The shaft of a 3,000 rpm servo motor carries the rotor and drives the machine's feed screw. Positions are from the mounting face, rearward positive.

- Output: 14 k6, −30 to 0 mm; key 5 × 5 × 20 mm centred at −15; M5 centre thread.
- Rubber seal on 17 mm, 4 to 11 mm.
- Ball bearing 17 mm bore, 12.5 to 24.5 mm, fixed both ways, with a 1 mm circlip in front.
- Rotor core, 20 mm bore, 47 to 137 mm, with a tab 4.9 mm wide reaching in to radius 8.8 mm; a 4 mm ring at each end. All are pressed on.
- Ball bearing 12 mm bore, 144 to 154 mm.
- Sensor hub, 10 mm bore, 154 to 175.5 mm; key 3 × 3 × 12 mm centred at 164; M8 × 1 nut behind it.
- Coupling, 6 mm bore, from 180.5 mm.
- All three keyways in line.
- 12 Nm peak, 300 N radially at −15 mm, 100 N axially.
- 5,000 a year.

The worst section is the output keyway. Counting only an 11 mm circle of sound metal, 3 Nm of bending and 12 Nm of torque give 83 MPa. Quenched and tempered 42CrMo4 has ample reserve, and it can be induction hardened where the seal rubs.

The shaft is turned from bar, then ground between 60° centres, so all seats run true to each other. A 23 mm collar from 24.5 to 43 mm is the largest step. The front bearing stops against its front, the rotor against its rear. From there the diameters only fall, 20, 17, 12, 10, 8 and 6 mm, so each piece slides freely as far as the start of its seat. The core and its rings then have up to 99 mm of the 20 mm seat to travel, so they are pressed on at 160 °C, which opens the core's steel bore by 0.034 mm and leaves little of the grip to overcome. The front bearing comes from the other end and is pressed over the seal's track, which has the same diameter; oil the track, and check it for scores before the seal goes on.

The rotor's seat is 20.04 mm for the press fit. Its 5 mm keyway runs out over the 17 mm step, which lets the bonded core slide on with its tab. A groove, 1.1 mm wide and 16.2 mm across, takes the circlip. A 6.5 mm relief ends the M8 thread.

The model, in OpenSCAD:

```openscad
/* Shaft. */

$fn = 96;
eps = 0.01;

FRONT_L = 25;
HOUSING_L = 119;
HOUSING_X = FRONT_L;
REAR_X = HOUSING_X + HOUSING_L;
LEAD_IN = 0.5;
FRONT_BEARING = [17, 40, 12, 24.4];  // 6203: bore, outside, width, inner ring
FRONT_BEARING_X = 12.5;
KEEPER_X = FRONT_BEARING_X + FRONT_BEARING[2];
SHEET_T = 0.5;
SHEETS = 180;
STACK_X = 47;
STACK_L = SHEETS * SHEET_T;
STACK_END_X = STACK_X + STACK_L;
END_D = 14;
END_L = 30;
END_THREAD = 5;
END_PITCH = 0.8;
END_THREAD_L = 12.5;
KEY = [5, 5, 20];
KEYWAY_DEEP = 3;
KEY_X = -15;
KEY_PRESS = 0.03;  // keyways P9
FRONT_CENTRE_D = 7.5;
REAR_CENTRE_D = 3;
CLIP_D = 16.2;
CLIP_GROOVE_W = 1.1;
COLLAR_D = 23;
CORE_SEAT_D = 20;
CORE_PRESS = 0.04;  // s5 under the core and both balancing plates
REAR_COLLAR_D = 17;
CORE_KEYWAY_W = 5;  // in line with both keys, under a north pole
CORE_KEYWAY_R = 8.6;
JOURNAL_PRESS = 0.005;  // k5 under the bearings and k6 on the shaft end
HUB_PLAY = 0.02;  // f7 in the hub
BALANCE_T = 4;
REAR_BEARING = [12, 32, 10, 18.4];  // 6201
REAR_BEARING_X = REAR_X;
HUB_X = REAR_BEARING_X + REAR_BEARING[2];
HUB_BORE = 10;
HUB_KEY = [3, 3, 12];
HUB_KEYWAY_DEEP = 1.8;
HUB_KEY_X = 164;
NUT_THREAD = 8;
RELIEF_X = 173.5;
RELIEF_D = 6.5;
RELIEF_W = 2;
STUB_D = 6;
STUB_X = 180;
SHAFT_END_X = 186.5;

SEAT_FRONT_X = STACK_X - BALANCE_T;
SEAT_REAR_X = STACK_END_X + BALANCE_T + 1;

SHAFT_STEPS = [  // diameter, from, to
    [END_D + JOURNAL_PRESS, -END_L, 0],                               // shaft end
    [FRONT_BEARING[0] + JOURNAL_PRESS, 0, KEEPER_X],                  // front journal
    [COLLAR_D, KEEPER_X, SEAT_FRONT_X],                               // collar
    [CORE_SEAT_D + CORE_PRESS, SEAT_FRONT_X, SEAT_REAR_X],            // core seat
    [REAR_COLLAR_D, SEAT_REAR_X, REAR_BEARING_X],                     // rear collar
    [REAR_BEARING[0] + JOURNAL_PRESS, REAR_BEARING_X, HUB_X - 0.5],   // rear journal
    [HUB_BORE - HUB_PLAY, HUB_X - 0.5, RELIEF_X],                     // hub seat
    [NUT_THREAD, RELIEF_X, STUB_X],                                   // thread
    [STUB_D, STUB_X, SHAFT_END_X]                                     // stub
];

KEYWAYS = [  // middle, length, width, radius of the floor; that of the core runs out at the rear
    [KEY_X, KEY[2], KEY[0] - KEY_PRESS, END_D / 2 - KEYWAY_DEEP],
    [(STACK_X + SEAT_REAR_X) / 2, SEAT_REAR_X - STACK_X + CORE_KEYWAY_W, CORE_KEYWAY_W, CORE_KEYWAY_R],
    [HUB_KEY_X, HUB_KEY[2], HUB_KEY[0] - KEY_PRESS, HUB_BORE / 2 - HUB_KEYWAY_DEEP]
];

function drill_point(d) = d / 2 / tan(59);

// Full depth of the tap drill under a blind thread.
function drill_depth(pitch, depth) = depth + 3 * pitch;

// One step of the shaft as [radius, z], with a lead-in on its free edge.
function step_path(d, start, end) =
    let (r = d / 2)
    start <= KEEPER_X
        ? [[r - LEAD_IN, start], [r, start + LEAD_IN], [r, end]]
        : [[r, start], [r, end - LEAD_IN], [r - LEAD_IN, end]];

// Half the section of a blind tapped hole, from the origin up.
module tapped(thread, pitch, depth) {
    core = thread - pitch;
    bottom = drill_depth(pitch, depth);
    tip = bottom + drill_point(core);
    polygon([
        [-eps, -eps], [thread / 2, -eps], [thread / 2, depth],
        [core / 2, depth], [core / 2, bottom], [0, tip], [-eps, tip]
    ]);
}

// Half the section of a 60 degree centre, from the origin up.
module centre(d) {
    tip = d / 2 * sqrt(3);
    polygon([[-eps, -eps], [d / 2, -eps], [d / 2, 0], [0, tip], [-eps, tip]]);
}

// Half the section of a groove down to diameter d.
module groove(d, z, width) {
    translate([d / 2, z]) square([COLLAR_D, width]);
}

module shaft_section() {
    difference() {
        polygon([
            [0, -END_L],
            for (s = SHAFT_STEPS) for (p = step_path(s[0], s[1], s[2])) p,
            [0, SHAFT_END_X]
        ]);
        groove(CLIP_D, FRONT_BEARING_X - CLIP_GROOVE_W, CLIP_GROOVE_W);
        groove(RELIEF_D, RELIEF_X, RELIEF_W);
        translate([0, -END_L]) {
            tapped(END_THREAD, END_PITCH, END_THREAD_L);
            centre(FRONT_CENTRE_D);
        }
        translate([0, SHAFT_END_X]) mirror([0, 1]) centre(REAR_CENTRE_D);
    }
}

module keyway(x, length, width, floor_r) {
    translate([floor_r, 0, x])
        rotate([90, 0, 90])
            linear_extrude(width)
                hull()
                    for (side = [-1, 1])
                        translate([0, side * (length - width) / 2]) circle(d = width);
}

difference() {
    rotate_extrude() shaft_section();
    for (k = KEYWAYS) keyway(k[0], k[1], k[2], k[3]);
}
```
